In a 0.4 kV incoming panel, this conductor joins a lower terminal of the air breaker to one of the transformer's bars above it.

y is measured from the panel's front, z from its floor.

- Terminal: 100 mm wide, y = 310 to 384, underside at z = 756. Two M16 threads, 50 mm apart, at y = 350, bolted from below.
- Transformer's bar: front face at y = 470, centred on z = 1955, two M16 threads 50 mm apart. The next bar above begins at z = 2030.
- A current transformer, window 100.5 x 16.5 mm, is slid on from above to z = 1540.
- Other live bars reach back to y = 416. Keep 20 mm clear.
- 2309 A continuous. Fault peak 84 kA, with the neighbouring phase 140 mm to the side.
- Indoors. The tinning bath takes 1500 mm.
- 80 a year.

The current transformer's window admits a bar of 100 x 16 mm, and that section carries 2309 / 1600 = 1.44 A/mm². Across the two 17.5 mm holes of a lap it is 2309 / 1040 = 2.2 A/mm².

One bend joins a level foot under the terminal to an upright at y = 454 to 470, which lies flat on the front of the transformer's bar. The upright passes the other live bars with 38 mm to spare. It stays straight to its top, so the current transformer can slide down over it. It ends at z = 2005, 25 mm below the next bar.

In a fault the phases push sideways with 2e-7 x 84,000² / 0.14 = 10.1 kN/m. That acts along the bar's 100 mm width: over 1.21 m between laps, freely supported, it gives about 69 MPa.

The part is ETP copper bar, bent and drilled. About 1390 mm long before bending, it fits the bath and is tinned at the laps.

The bar is half-hard, which yields at about 200 MPa; annealed copper yields at about 50, and would bend in a fault. Half-hard bar of this thickness wants an inside radius of 1.5 thicknesses, 24 mm. A radius of one thickness, 16 mm, would be 8 mm too tight and might crack the bend, so it has 25 mm. The foot still lies flat to y = 429, 45 mm past the terminal's end.

CAD program (CadQuery, mm):

```python
"""Incomer dropper C."""

import cadquery as cq


def about(size, middle=0):
    """The two ends of a size that is centred on middle."""
    return middle - size / 2, middle + size / 2


CLEAR = {4: 4.5, 6: 6.6, 8: 9, 10: 11, 12: 13.5, 16: 17.5}
BAR_W = 100
LAP = about(50)
MAIN_T = 16  # the bar is 100 x 16, and carries 1.44 A/mm2
LONG_Y = 454
LINK_PITCH = 125
LINK_Z = [1705 + k * LINK_PITCH for k in range(4)]
ACB_Y = (30, 310)
LOWER_TERMINAL = 740
TERMINAL_Y = 350

terminal = LOWER_TERMINAL
run = LONG_Y
level = LINK_Z[2]

start = ACB_Y[1] + 10
top = level + BAR_W / 2
radius = 25  # inside; half-hard bar of this thickness wants at least 1.5 thicknesses
bend_y = run - radius
bend_z = terminal + MAIN_T + radius

dropper = (
    cq.Workplane("YZ")
    .moveTo(start, terminal)
    .lineTo(bend_y, terminal)
    .tangentArcPoint((run + MAIN_T, bend_z), relative=False)
    .lineTo(run + MAIN_T, top)
    .lineTo(run, top)
    .lineTo(run, bend_z)
    .tangentArcPoint((bend_y, terminal + MAIN_T), relative=False)
    .lineTo(start, terminal + MAIN_T)
    .close()
    .extrude(BAR_W / 2, both=True)
)

terminal_holes = (
    cq.Workplane("XY", origin=(0, TERMINAL_Y, terminal))
    .pushPoints([(u, 0) for u in LAP])
    .circle(CLEAR[16] / 2)
    .extrude(MAIN_T)
)
lap_holes = (
    cq.Workplane("XZ", origin=(0, run, level))
    .pushPoints([(u, 0) for u in LAP])
    .circle(CLEAR[16] / 2)
    .extrude(-MAIN_T)
)

result = dropper.cut(terminal_holes).cut(lap_holes)
```
